Please design the plate that carries the electronics of a small indoor robot car. Millimetres from its centre, nose at -y:

- Supports: six M3 pillars at x ±60, y -98, 0, 98.
- Controller pillars, M3: (23.3, 22.9), (22.7, -25.4), (-28.7, 17.8), (-28.7, -10.2).
- Battery box: M3 at x ±10 and ±30, y 94.5.
- Servo: case 12.2 x 22.5 about (0, -93.5), passing up through the plate with its flange underneath; M2 screws at x 0, y -79.6 and -107.4.
- Cables rise at (0, ±53); the largest plug is 14.8 wide.
- Wheels stand beyond x ±51.9, from y ±23 to ±83, and reach up past the plate.

It carries 240 g, and 30 N when a board is pushed onto the controller. It sits high, so keep it light. Limit 280 x 180; 4,000 a year.

A flat plate with many holes, at 4,000 a year, is laser work: acrylic, which also insulates under the boards. The push on the controller sets the thickness. Half of it, 15 N, acts 37 mm inside the middle pillar. Over the 45 mm of sheet left between the controller's screws, 2 mm gives 555 / 30 = 18.5 MPa, about a quarter of acrylic's strength for a short push. Doubling the thickness would double the weight up high for no need in use. As acrylic, it won't survive a fall from a table.

The outline is 250 x 150 with a 100 mm waist, 1.9 mm clear of the wheels. The servo's window is 12.8 x 23.1, 0.3 larger all round. Cable holes are 20 across, so the 14.8 plug passes. M3 holes are 3.4 and the M2 holes 2.4. Three slots 4.4 wide lie in the nose.

The part in OpenSCAD (millimetres):

```openscad
// Upper deck.

$fn = 96;

M3_CLEAR = 3.4;
M2_CLEAR = 2.2;
CUT_SPARE = 0.2;
M2_CUT = M2_CLEAR + CUT_SPARE;
DECK_L = 250;
DECK_W = 150;
WAIST_W = 100;
WING_Y = 93.5;
NOSE_R = 165;
TAB_L = 28;
DECK_CORNER = 1.5;
UPPER_T = 2;
PILLARS = [for (y = [-98, 0, 98], x = [60, -60]) [x, y]];
SLOT_W = 4.4;
NOSE_SLOTS = [
    [[-30.5, -117.3], [30.5, -117.3]],
    [[38.5, -116], [60.5, -104.5]],
    [[-38.5, -116], [-60.5, -104.5]]
];
CABLE_HOLE_D = 20;
AXLE_Y = 53;
PAN_Y = -88.5;
SERVO_L = 22.5;
SERVO_W = 12.2;
SERVO_MIDDLE = -5;
SERVO_PITCH = 27.8;
SERVO_SCREWS = [for (k = [-1, 1]) [0, SERVO_MIDDLE + k * SERVO_PITCH / 2]];
UNO_X = 37.3;
UNO_Y = 25.4;
// the second stands 0.6 off the Uno pattern, so that its screw head clears the socket
UNO_HOLES = [for (p = [[13.97, 2.54], [14.6, 50.8], [66.04, 7.62], [66.04, 35.56]])
    [UNO_X - p[0], UNO_Y - p[1]]];
BOX_Y = 94.5;
BOX_SCREWS = [for (x = [30, 10, -10, -30]) [x, 0]];  // between the cells
eps = 0.01;

module holes(points, d) {
    for (p = points) translate(p) circle(d = d);
}

function arc_point(centre, r, a) = centre + r * [cos(a), sin(a)];

// Front arc of the nose, run out to the wing tips by a tangent arc on each side
module wing() {
    steps = 48;
    nose_centre = [0, DECK_L / 2 - NOSE_R];
    nose_angle = acos(WAIST_W / 2 / NOSE_R);
    nose = arc_point(nose_centre, NOSE_R, nose_angle);
    normal = [cos(nose_angle), sin(nose_angle)];
    tip = [DECK_W / 2, WING_Y];
    chord = tip - nose;
    side_r = -(chord * chord) / (2 * (chord * normal));
    side_centre = nose - side_r * normal;
    tip_angle = atan2(tip[1] - side_centre[1], tip[0] - side_centre[0]);

    side = [for (i = [0:steps])
        arc_point(side_centre, side_r, tip_angle + (nose_angle - tip_angle) * i / steps)];
    front = [for (i = [1:steps - 1])
        arc_point(nose_centre, NOSE_R, nose_angle + (180 - 2 * nose_angle) * i / steps)];
    polygon(concat(side, front, [for (i = [steps:-1:0]) [-side[i][0], side[i][1]]]));
}

module deck_outline() {
    difference() {
        // outer corners, then inner corners, rounded
        offset(r = DECK_CORNER) offset(delta = -DECK_CORNER)
        offset(r = -DECK_CORNER) offset(delta = DECK_CORNER)
        union() {
            for (a = [0, 180]) rotate(a) wing();
            square([WAIST_W, 2 * (WING_Y + 1)], center = true);
            square([DECK_W, TAB_L], center = true);
        }
        for (slot = NOSE_SLOTS) hull() holes(slot, SLOT_W);
        holes(PILLARS, M3_CLEAR);
        holes([[0, -AXLE_Y], [0, AXLE_Y]], CABLE_HOLE_D);
    }
}

module servo_window() {
    r = 0.5;
    offset(r = r)
        square([SERVO_W + 0.6 - 2 * r, SERVO_L + 0.6 - 2 * r], center = true);
}

difference() {
    linear_extrude(UPPER_T) deck_outline();
    translate([0, 0, -eps]) linear_extrude(UPPER_T + 2 * eps) {
        holes(UNO_HOLES, M3_CLEAR);
        translate([0, BOX_Y]) holes(BOX_SCREWS, M3_CLEAR);
        translate([0, PAN_Y + SERVO_MIDDLE]) servo_window();
        translate([0, PAN_Y]) holes(SERVO_SCREWS, M2_CUT);
    }
}
```
